A humanoid's knee is worked from the hip by a parallelogram: a 53 mm crank above, a 53 mm lever on the shin below, and this rod between them. It sees 22 kN, in push and in pull, at either end of the knee's travel.

The two pin centres are 310 mm apart. On the crank pin runs a flanged plain bush, 28 mm outside and 10 long under its flange. On the shin's pin sits a spherical bearing with an outer ring 30 mm across and 10 wide. Both are pressed into the rod. It moves in a slot 14 mm wide inside the thigh.

With the leg straightened to its stop, the 20 mm knee axle lies across the slot, its centre 18.1 mm in front of the line through the pins and 50 mm above the lower one. The rod has to pass behind it. 300 a year, indoors, no regreasing.

Buckling picks the material. A 24 × 10 mm shank has a weak-axis inertia of 2,000 mm⁴, and over 310 mm it buckles at π² × 210,000 × 2,000 / 310² = 43 kN in steel, about twice the load. In aluminium it would be under 15 kN. So the rod is 42CrMo4, bought quenched and tempered, milled from a block and blackened.

It is 10 mm thick all over, as wide as the bearing ring and the bush. The shank can't be central, because the knee axle is in the way. I set it back so that it runs from 7.5 mm in front of the pin line to 16.5 behind, which leaves 0.6 mm to the axle at the stop. That 4.5 mm offset costs bending: 92 MPa direct and 103 from the offset, 195 together.

Both eyes have a 21 mm radius. The thinner wall, 6 mm round the bearing, carries 22,000 / (2 × 6 × 10) = 183 MPa. The mouths where bush and bearing are pressed in have lead-ins. The bearing's is 0.4 mm. For the bush that would be too small: it wouldn't clear the bend under the flange, about 1.5 mm in radius, and the flange couldn't seat flat on the rod. So both mouths of that bore have 1.7 mm × 45°, since the flange lies on opposite sides in the left and right legs; the 7 mm wall there carries 22,000 / (2 × (7 × 10 − 1.7²)) = 164 MPa, still less than round the bearing. Between the mouths, 6.6 mm of the bore backs the bush. If that length takes all the load, the PTFE lining sees 22,000 / (25 × 6.6) = 133 MPa, of the 140 that it bears in slow motion.

The cap on the crank pin's end keeps the rod on. At 32 mm across it would overlap the rod's face by only 0.3 mm outside the 31.4 mm mouth, so I've asked its designer for 35 mm, the same as the flange.

The part in FreeCAD (millimetres):

```python
"""Knee rod. Its shank is set back, to pass the knee axle when the leg is straight."""

import math
import FreeCAD as App
import Part
from FreeCAD import Vector

PRESS = 0.02  # a pressed shaft is this much over its hole
LEAD = 0.4  # lead-in chamfer
THIGH = 310
KNEE_ROD_T = 10
KNEE_ROD_EYE, KNEE_ROD_EDGES = 21, (-7.5, 16.5)
KNEE_BUSH = (25, 28, 35, 1.5, 3)  # ISO 3547-1, flanged, on the knee's crank pin: bore, diameter, flange and its thickness, radius at the bore's mouth
BUSH_LEAD = 1.7  # chamfer at both mouths of its seat; it clears the bend under the flange
ROD_BEARING = (17, 30, 14, 10)  # GE17-UK-2RS, in the shin: bore, diameter, widths of the inner and outer ring


def polar(radius, angle, centre):
    """A point in the YZ plane."""
    return Vector(0, centre[0] + radius * math.cos(math.radians(angle)), centre[1] + radius * math.sin(math.radians(angle)))


def wrap(*wheels):
    """The outline of a band laid anticlockwise round circles (y, z, radius); a negative radius presses in from outside."""
    runs, edges = [], []
    for (u0, v0, r0), (u1, v1, r1) in zip(wheels, wheels[1:] + wheels[:1]):
        normal = math.degrees(math.atan2(v1 - v0, u1 - u0) - math.acos((r0 - r1) / math.hypot(u1 - u0, v1 - v0)))
        runs.append((polar(r0, normal, (u0, v0)), polar(r1, normal, (u1, v1)), normal))
    for k, (u, v, r) in enumerate(wheels):
        before, after = runs[k - 1], runs[k]
        turn = (after[2] - before[2]) % 360 - 360 * (r < 0)
        edges.append(Part.Arc(before[1], polar(r, before[2] + turn / 2, (u, v)), after[0]).toShape())
        edges.append(Part.LineSegment(after[0], after[1]).toShape())
    return Part.Face(Part.Wire(edges))


def bore(d, z):
    """A hole through the rod, along x."""
    return Part.makeCylinder(d / 2, KNEE_ROD_T, Vector(-half, 0, z), Vector(1, 0, 0))


def lead_in(d, z, side, lead=LEAD):
    """The chamfer at a bore's mouth, on the +x (1) or -x (-1) side."""
    return Part.makeCone(d / 2 + lead, d / 2, lead, Vector(side * half, 0, z), Vector(-side, 0, 0))


half, eye, front, back = KNEE_ROD_T / 2, KNEE_ROD_EYE, KNEE_ROD_EDGES[0] - 20, KNEE_ROD_EDGES[1] + 40
outline = wrap((0, 0, eye), (front, -35, -20), (front, 35 - THIGH, -20), (0, -THIGH, eye), (back, 30 - THIGH, -40), (back, -30, -40))
outline.translate(Vector(-half, 0, 0))
rod = outline.extrude(Vector(KNEE_ROD_T, 0, 0))

rod = rod.cut(bore(ROD_BEARING[1] - PRESS, -THIGH))
rod = rod.cut(lead_in(ROD_BEARING[1] - PRESS, -THIGH, 1))

rod = rod.cut(bore(KNEE_BUSH[1], 0))
for side in (-1, 1):
    rod = rod.cut(lead_in(KNEE_BUSH[1], 0, side, BUSH_LEAD))

result = rod
Part.show(result)
```
